- Upper half of a removable battery cartridge for a small drone.
- Datum: cartridge underside z = 0, centre plane x = 0, connector end y = 0. Sizes in mm.
- Case: 32 x 72 in plan with 0.9 walls, rim at z = 7. Screws 1.4 x 8 come up through it from z = 0 at x = ±12.2, y = 16.5 and x = ±11, y = 61.4. Its bosses end at z = 4.9.
- The case has a thumb latch 11 wide, its top at z = 2. It passes through a notch in the end wall and must not be lifted more than about 2.
- Soft cell: 25 wide, top at z = 11.1, rear end at y = 59.4. It swells with age and carries a sensor 0.6 thick.
- Charging board: 29 x 13.4 in plan from y = 1.4, top at z = 5.7, to be held down. Two sockets on it open through the end wall at y = 0 and stand higher than the case's rim: power, 7.4 wide at x = 0, top at z = 9.3; micro-USB, 7.9 wide at x = 9.3, top at z = 8.6.
- The drone's bay leaves room up to z = 14.25. The last 6 of the cartridge stand outside, where a finger pulls it.
- 200,000 needed yearly.

The cell may swell, so the roof has to stay clear of it. With the top at z = 14 and a 0.9 mm wall, 2 mm remain over the cell and 1.4 over its sensor. The lid still runs 0.25 mm under the bay's roof.

It is an open ABS moulding, and all that hangs from the roof lies along the pull. Four pillars, 3 mm across, meet the case's bosses at z = 4.9. Each screw has about 3 mm of thread in them. Three thinner posts press the charging board onto the case. A cross wall at y = 59.6 stops the cell from sliding back.

Five short tongues reach 1.1 mm below the seam and keep the thin walls in line. At the tail a flap closes the notch over the latch and stops it after 1.8 mm, before a thumb can overbend it. Three ribs, 0.5 mm high, give the finger a grip on the part that stands outside the bay.

CAD program (FreeCAD, mm):

```python
"""Battery lid, drawn in the drone's axes: the cartridge's underside is at Z = 28.2 and its connector end at Y = -12."""

import math
import FreeCAD as App
import Part
from FreeCAD import Vector

RIB = 0.9
DRAFT, RIB_DRAFT = 1.0, 0.6
CAP_PILOT = 1.1
PACK_HALF = 16
PACK_Y = (-12, 60)
PACK_Z = (28.2, 42.2)
PACK_SPLIT = 35.2
PACK_WALL = 0.9
GRIP_Y, GRIP_RIB = (55.6, 57.2, 58.8), (0.9, 0.5)  # ribs for finger and thumb on the end that stands out: width, height
CELL = (25, 40, 8)
CELL_Y = 27.4
CELL_PLAY = 0.15
PACK_SCREWS, PACK_BOSS, PACK_JOINT_Z = [(12.2, 4.5), (11, 49.4)], 3, 33.1
LATCH_HALF = 5.5
LATCH_T = 2
LATCH_ROOT = 35
LATCH_LIFT = 4.2
CHARGE_AT = (0, -3.9, 33.1)
CHARGE_POSTS = [(-12.4, -4.6), (-12.6, 4.6), (12.6, 4.6)]
USB_X = 9.3
BOARD_T = 0.8


def tan(degrees):
    return math.tan(math.radians(degrees))


def outline(rect, inset, z, r=0.0):
    """A closed outline of a rectangle (x0, x1, y0, y1) with corner radius r, set in by inset."""
    x0, x1, y0, y1 = rect[0] + inset, rect[1] - inset, rect[2] + inset, rect[3] - inset
    if not r:
        return Part.makePolygon([Vector(x, y, z) for x, y in ((x0, y0), (x1, y0), (x1, y1), (x0, y1), (x0, y0))])
    r -= inset
    bends = []
    for x, y, start in ((x0 + r, y0 + r, 180), (x1 - r, y0 + r, 270), (x1 - r, y1 - r, 0), (x0 + r, y1 - r, 90)):
        angles = [math.radians(start + turn) for turn in (0, 45, 90)]
        bends.append([Vector(x + r * math.cos(a), y + r * math.sin(a), z) for a in angles])
    edges = []
    for k, bend in enumerate(bends):
        edges.append(Part.Arc(*bend).toShape())
        edges.append(Part.LineSegment(bend[2], bends[(k + 1) % 4][0]).toShape())
    return Part.Wire(edges)


def tiers(rect, levels, r=0.0):
    """A solid ruled through one outline at several (z, inset)."""
    return Part.makeLoft([outline(rect, inset, z, r) for z, inset in levels], True, True)


def prism(rect, z0, z1, draft):
    """An outline from z0 to z1; with draft it narrows toward z1."""
    return tiers(rect, [(z0, 0), (z1, abs(z1 - z0) * tan(draft))])


def peg(at, d, z0, z1, draft):
    """A round post, d across at z0; with draft it narrows toward z1."""
    high = z1 - z0
    return Part.makeCone(d / 2, d / 2 - high * tan(draft), high, Vector(at[0], at[1], z0))


def bore(at, d, mouth, floor, lead=0.25, draft=0.0):
    """A hole from mouth to floor, with a lead-in."""
    x, y = at
    lead_in = Part.makeCone(d / 2 + lead + 0.05, d / 2, lead + 0.05, Vector(x, y, mouth - 0.05))
    hole = Part.makeCone(d / 2, d / 2 - (floor - mouth) * tan(draft), floor - mouth - lead, Vector(x, y, mouth + lead))
    return lead_in.fuse(hole)


def pair(at):
    return [(at[0], at[1]), (-at[0], at[1])]


PACK_PLAN = (-PACK_HALF, PACK_HALF, *PACK_Y)
CHARGE_TOP = CHARGE_AT[2] + BOARD_T
SOCKET_SIZE, USB_SIZE = (7.4, 5, 3.6), (7.9, 2.9)


def pack_body(inset):
    start, end = PACK_SPLIT - inset, PACK_Z[1] - inset
    far = (end - start) * tan(DRAFT)
    bevel = 0.8 - inset * 0.6
    return tiers(PACK_PLAN, [(start, inset), (end - bevel, inset + far), (end, inset + far + bevel)], 2.5)


def pack_trim():
    """All beyond the seam, with the mouths of the power socket and the micro-USB B socket."""
    mouths = [
        Part.makeBox(w + 0.4, 31.3, h + 0.4, Vector(x - w / 2 - 0.2, PACK_Y[0] - 30, CHARGE_TOP - 0.2))
        for x, w, h in ((0, SOCKET_SIZE[0], SOCKET_SIZE[2]), (USB_X, *USB_SIZE))
    ]
    return Part.makeBox(120, 160, 40, Vector(-60, -60, PACK_SPLIT - 40)).fuse(mouths)


def charge_posts():
    return [(x, CHARGE_AT[1] + y) for x, y in CHARGE_POSTS]


def pack_screws():
    return [at for place in PACK_SCREWS for at in pair(place)]


def grip_rib(y, z, half):
    """A rib across the pack that stands out of the face at z."""
    return prism((-half, half, y - GRIP_RIB[0] / 2, y + GRIP_RIB[0] / 2), z - 0.4, z + GRIP_RIB[1], 5)


CELL_ENDS = (CELL_Y - CELL[1] / 2 - CELL_PLAY, CELL_Y + CELL[1] / 2 + CELL_PLAY)


def lid_tongue(length):
    """A tongue on the lid's wall, which lies at X = 0, that locates it in the case."""
    face, top, tip = -PACK_WALL - 0.05, PACK_Z[1] - 0.5, PACK_SPLIT - 1.1
    section = [(face - RIB, tip), (face - 0.2, tip), (face, tip + 0.4), (face, PACK_SPLIT + 0.01), (face + 0.4, PACK_SPLIT + 0.01), (face + 0.2, top), (face - RIB - 0.15, top)]
    wire = Part.makePolygon([Vector(x, -length, z) for x, z in section + section[:1]])
    bar = Part.Face(wire).extrude(Vector(0, 2 * length, 0))
    return bar.common(prism((-5, 5, -length / 2, length / 2), tip - 1, 50, -RIB_DRAFT))


roof = PACK_Z[1] - 0.5
lid = pack_body(0).cut([pack_body(PACK_WALL), pack_trim()])
lid = lid.fuse([peg(at, 1.8, CHARGE_TOP, roof, -RIB_DRAFT) for at in charge_posts()])
lid = lid.fuse([peg(at, PACK_BOSS, PACK_JOINT_Z, roof, -RIB_DRAFT) for at in pack_screws()])
lid = lid.fuse(prism((-PACK_SCREWS[1][0], PACK_SCREWS[1][0], CELL_ENDS[1] + 0.05, CELL_ENDS[1] + 0.05 + RIB), PACK_JOINT_Z + 0.2, roof, -RIB_DRAFT))  # the cell's rear stop

tongues = [  # length, x, y, turn
    (5, PACK_HALF, CELL_Y - 2, 0),
    (5, -PACK_HALF, CELL_Y - 2, 180),
    (3, 10.5, PACK_Y[1], 90),
    (3, -10.5, PACK_Y[1], 90),
    (3, -8, PACK_Y[0], -90),
]
lid = lid.fuse([
    lid_tongue(length).rotated(Vector(0, 0, 0), Vector(0, 0, 1), turn).translated(Vector(x, y, 0))
    for length, x, y, turn in tongues
])

stop, half = PACK_Z[0] + LATCH_T + (PACK_Y[1] - LATCH_ROOT) * tan(LATCH_LIFT), LATCH_HALF + 0.7  # a flap closes the notch and stops the latch
lid = lid.fuse([
    prism((-half, half, PACK_Y[1] - 1.1, PACK_Y[1] - 0.6), stop, roof, -RIB_DRAFT),
    prism((-half, half, PACK_Y[1] - PACK_WALL, PACK_Y[1]), PACK_SPLIT, stop, RIB_DRAFT),
])
lid = lid.fuse([grip_rib(y - 0.4, PACK_Z[1], PACK_HALF - 4) for y in GRIP_Y]).removeSplitter()
lid = lid.cut([bore(at, CAP_PILOT, PACK_JOINT_Z, PACK_Z[1] - 1.6, 0.1, RIB_DRAFT) for at in pack_screws()])

result = lid
Part.show(result)
```
